- Floor of a wet chamber in a bench instrument; it also carries the instrument's feet.
- It must hold back 600 mL from a broken beaker. A bead of sealer will close its edges.
- Datum: centre of the floor's top face.
- Cabinet shell around it: 317.6 mm square inside, with 10 mm corner radii. The shell's lower edge is 12 mm below the datum.
- The shell's back is open over the middle 260 mm and is closed later by a removable panel. That panel's foam lining starts 12 mm above the datum.
- Feet: four, 28 mm across, each held by one M4 screw from below, at ±132 mm both ways.
- Load: allow 20 kg for the whole instrument.
- Quantity: 1,500 a year.

Because the back panel comes off, the floor itself has to dam the spill there. I fold the rear edge up and the other three down. The sill stands 10.8 mm above the floor, just under the foam, and 317.6² × 10.8 mm³ gives about 1.1 litres, 1.8 times the spill.

It is 1.2 mm DC01, laser-cut and bent. The flanges touch the shell, and the corners stay 0.2 mm clear of it. The flanges are 289.6 mm long, so they stop before the rounded corners, with 1.5 mm reliefs at their ends. The sill overlaps the shell's back by 14.8 mm on each side, which leaves room for spot welds. The down-turned flanges are 12 mm deep and end level with the shell.

Each foot carries about 50 N. An M4 thread would find under two turns in this sheet, so the four holes are 5.4 mm, for clinch nuts.

The model, in build123d:

```python
"""Floor. Its top face is z = 0; y = 0 is the shell's outer front face, 160 mm in front of the brief's datum, and +y points to the back."""

from build123d import *

WIDTH = 320
DEPTH = 320
SHEET, BEND_R, ROLL_R = 1.2, 1.2, 10
INSIDE = WIDTH / 2 - SHEET
FOOT_H = 8
FLOOR_Z = 20
FEET = [(x, y) for x in (-132, 132) for y in (28, DEPTH - 28)]
CLINCH = {3: (4.2, 6.3, 1.5), 4: (5.4, 7.9, 2)}  # hole, body, height
PAN_FLANGE, PAN_EAR, RELIEF = FLOOR_Z - FOOT_H, 14, 1.5
CUT = Mode.SUBTRACT


def barrel(d, z0, z1, mode=Mode.ADD, at=((0, 0),)):
    with Locations(*[(x, y, (z0 + z1) / 2) for x, y in at]):
        Cylinder(d / 2, z1 - z0, mode=mode)


def angle(foot, upright, length):
    """Bent sheet along y, its heel on the y axis, foot toward +x and upright toward +z."""
    with BuildPart() as p:
        with BuildSketch(Plane.XZ) as s:
            Polygon((0, 0), (foot, 0), (foot, SHEET), (SHEET, SHEET), (SHEET, upright), (0, upright), align=None)
            fillet(s.vertices().sort_by_distance((SHEET, SHEET, 0))[0], BEND_R)
            fillet(s.vertices().sort_by_distance((0, 0, 0))[0], BEND_R + SHEET)
        extrude(amount=length / 2, both=True)
    return p.part


holes = [(CLINCH[4][0], FEET)]
sill = True

flange = 2 * (INSIDE - PAN_EAR)
with BuildPart() as p:
    with BuildSketch():
        with Locations((0, DEPTH / 2)):
            RectangleRounded(2 * INSIDE - 0.4, 2 * INSIDE - 0.4, ROLL_R)
            with PolarLocations(INSIDE, 4):
                Rectangle(8, flange + 2 * RELIEF, mode=CUT)
    extrude(amount=-SHEET)
    edge = angle(5, PAN_FLANGE, flange)
    down, up = Rot(0, 180, 0) * edge, Location((0, 0, -SHEET), 180) * edge
    for n, side in enumerate((down, up if sill else down, down, down)):
        add(Location((0, DEPTH / 2, 0), 90 * n) * Pos(INSIDE, 0) * side)
    for d, places in holes:
        barrel(d, -SHEET, 0, CUT, places)

result = p.part
```
